A breaker hangs on a 35 mm rail by a fixed hook above and this sliding catch below. Datum: x = 0 at the rail's front face, forward positive; y = 0 at the rail's lower edge, up positive; mm.
- Rail lip: 1 thick, x = 0 to -1. Grip at least 1 mm of it without rattle. Snap on when pushed home.
- Guide: a way 15.6 wide behind x = -0.45, open to the rear, and a channel 19.2 wide from x = -1.3 to 1.0, y = -11.2 to -3.15, whose top stops the catch.
- Spring: 3.4 in diameter at x = -1.25, pushing up at y = -8.2 with 5 N, and 11 N after 3 mm.
- Release: a screwdriver from below, 40 N at most. The catch must then stay open by itself.
- For that, the case has a ridge at x = -3.3, its underside at y = -24.2, with a recess above it to x = -2.2.
- The mounting plate is at x = -7.5. 400,000 a year.

The catch must slide, snap and flex, so it is acetal, moulded in one piece.

The nose has a slope of about 41 degrees at the rear, so the rail's lip pushes it down as the breaker goes on. Above the guide a 45 degree shoulder meets the lip's rear edge and takes up the play. The nose then reaches 1.3 mm behind the lip. Wings, 18.8 mm wide, run in the channel and stop at its top.

A tail, 1.5 mm thick, hangs down to a 5 × 1.8 mm eye for the screwdriver. A tooth on it rests in the recess and snaps under the ridge when the catch is pulled 2.35 mm. The nose is then 0.45 mm below the rail's edge.

To pass the ridge the tail bends 0.9 mm over 13.7: strain 1.5 × 1.5 × 0.9 / 13.7² = 1.1 %, which acetal stands repeatedly. With the spring, the pull comes to about 30 N, to be tested. The thick body is cored from both sides for even walls.

The model, in OpenSCAD:

```openscad
// Rail clip. EN 60715 catch. Its sloped shoulder presses on the rail's edge; the tail has an eye for a screwdriver, and the tooth that parks it.
// x = 0 is the rail's front face, as in the brief, but y = 0 lies 29.2 mm below the rail's lower edge; z runs across, with 0 in the middle.

$fn = 96;

DRAFT = 0.6;
MID = 46.5;  // middle of the case's slot for the rail, 35.4 high; its lower edge, RAIL_LOW, is 0.4 below the rail's
RAIL_LOW = MID - 17.7;
RAIL_SLOT = 1.2;
BACK = -5;
CLIP_V = 21;
CLIP_TOP = 26;
CLIP_HALF = 7.6;
CLIP_WING = 9.4;
CLIP_BACK = -3.5;
CLIP_FACE = -0.55;
CLIP_NOSE = 2.3;
// pulled further than PARK_AT, a tooth on its tail holds it open behind a ridge
PARK_V = 5;
PARK_AT = 2.35;
TOOTH = 1.1;
TOOTH_FLAT = 0.3;
TOOTH_HOLD = 28;
eps = 0.01;

nose = RAIL_LOW + CLIP_NOSE;
wedge = RAIL_LOW + RAIL_SLOT;
crest = [CLIP_BACK + TOOTH, PARK_V + PARK_AT];

side = [
    [BACK, 0.3], [CLIP_BACK, 0.3], [CLIP_BACK, CLIP_V], [0.8, CLIP_V],
    [0.8, CLIP_TOP], [CLIP_FACE, CLIP_TOP], [CLIP_FACE, RAIL_LOW - CLIP_FACE],
    [-RAIL_SLOT, wedge], [-RAIL_SLOT, nose], [-1.9, nose], [BACK, RAIL_LOW - 0.4]
];

tooth = [
    [crest[0] - 2 * TOOTH, crest[1] - TOOTH_FLAT - 2 * TOOTH],
    [crest[0], crest[1] - TOOTH_FLAT],
    crest,
    crest - 2 * TOOTH * [cos(TOOTH_HOLD), -sin(TOOTH_HOLD)]
];

function rect(x0, y0, x1, y1) = [[x0, y0], [x1, y0], [x1, y1], [x0, y1]];

// Unit normal of the edge from a to b, to its left.
function normal(a, b) = [a[1] - b[1], b[0] - a[0]] / norm(b - a);

// Counterclockwise corners, with every edge moved inward by d.
function inset(p, d) = [
    for (i = [0 : len(p) - 1])
        let (
            n = len(p),
            m = normal(p[(i + n - 1) % n], p[i]),
            k = normal(p[i], p[(i + 1) % n])
        )
        p[i] + d * (m + k) / (1 + m * k)
];

// Drafted to both sides of a parting at z = 0.
module both_ways(p, half) {
    n = len(p);
    end = inset(p, half * tan(DRAFT));
    polyhedron(
        points = concat(
            [for (q = end) [q[0], q[1], -half]],
            [for (q = p) [q[0], q[1], 0]],
            [for (q = end) [q[0], q[1], half]]
        ),
        faces = concat(
            [[for (i = [0 : n - 1]) i]],
            [[for (i = [n - 1 : -1 : 0]) 2 * n + i]],
            [for (k = [0, n], i = [0 : n - 1])
                let (j = (i + 1) % n)
                [k + i, k + n + i, k + n + j, k + j]]
        ),
        convexity = 6
    );
}

// Pocket from the clip's flank down to z0, narrowing by the draft.
module pocket(x0, y0, x1, y1, r, z0) {
    depth = CLIP_HALF - z0;
    hull()
        for (x = [x0 + r, x1 - r], y = [y0 + r, y1 - r])
            translate([x, y, z0])
                cylinder(h = depth + eps, r1 = r - depth * tan(DRAFT), r2 = r);
}

module clip_eye() {
    translate([BACK - 1, 1.8, -2.5])
        cube([-3.4 - (BACK - 1), 3.6 - 1.8, 5]);
}

module clip() {
    difference() {
        union() {
            both_ways(side, CLIP_HALF);
            both_ways(rect(-RAIL_SLOT, CLIP_V, 0.8, CLIP_TOP), CLIP_WING);
            linear_extrude(height = 6, center = true)
                polygon(tooth);
        }
        for (m = [0, 1])
            mirror([0, 0, m])
                pocket(-3.8, CLIP_V + 1.3, -1.9, RAIL_LOW - 1, 0.5, 0.7);
        clip_eye();
    }
}

clip();
```
